Two posts hold up the rear of a robot's deck above its base plate. Each stands between the plate's top face and the deck's underside, which are 119 mm apart and must end up parallel. Both plates are 5 mm thick and have a 6.6 mm hole on the post's axis for an M6 × 16 button-head screw from outside.

For the worst case, let the two posts carry the whole loaded robot, 97 kg, so about 480 N each, with shocks at door sills. The nearest neighbours leave a free circle of 50 mm round the axis. The deck is taken off for service, so the joints must bear being undone. Dry indoor place; 4,000 posts a year.

Strength hardly matters here: 480 N on the 173 mm² left round an M6 thread is under 3 MPa. What counts is length and square ends, because they set the deck parallel to the plate. So the post is a plain round bar of aluminium 6061-T6, faced, drilled and tapped at both ends on the lathe, 119 mm long.

At 16 mm diameter it leaves 5 mm of metal round the thread and a broad face against the plates, well inside the free circle.

An M6 × 16 screw through a 5 mm plate reaches 11 mm into the post, nearly twice its diameter, which suits an aluminium thread that is undone now and then. The thread is 14 mm deep and the drilling 18 mm, so the screw never bottoms. Both ends are alike and chamfered by 0.5 mm; the post can go in either way up.

CAD program (OpenSCAD, mm):

```openscad
// Lower post.

$fn = 96;

PLATE_T = 5;
BASE_Z = 26;
DECK_Z = 150;
BASE_TOP = BASE_Z + PLATE_T;
POST_D = 16;
POST_THREAD = 14;
THREAD_D = 6;
DRILL_D = 5;
DRILL_DEPTH = POST_THREAD + 4;
CHAMFER = 0.5;

length = DECK_Z - BASE_TOP;
eps = 0.01;

// A cylinder with both rims chamfered.
module post(d, h, c) {
    r = d / 2;
    rotate_extrude()
        polygon([
            [0, 0], [r - c, 0], [r, c],
            [r, h - c], [r - c, h], [0, h]
        ]);
}

// A threaded hole going up from z = 0, with its deeper pilot drilling.
module threaded_hole() {
    translate([0, 0, -eps]) {
        cylinder(d = THREAD_D, h = POST_THREAD + eps);
        cylinder(d = DRILL_D, h = DRILL_DEPTH + eps);
    }
}

difference() {
    post(POST_D, length, CHAMFER);
    threaded_hole();
    translate([0, 0, length])
        mirror([0, 0, 1])
            threaded_hole();
}
```
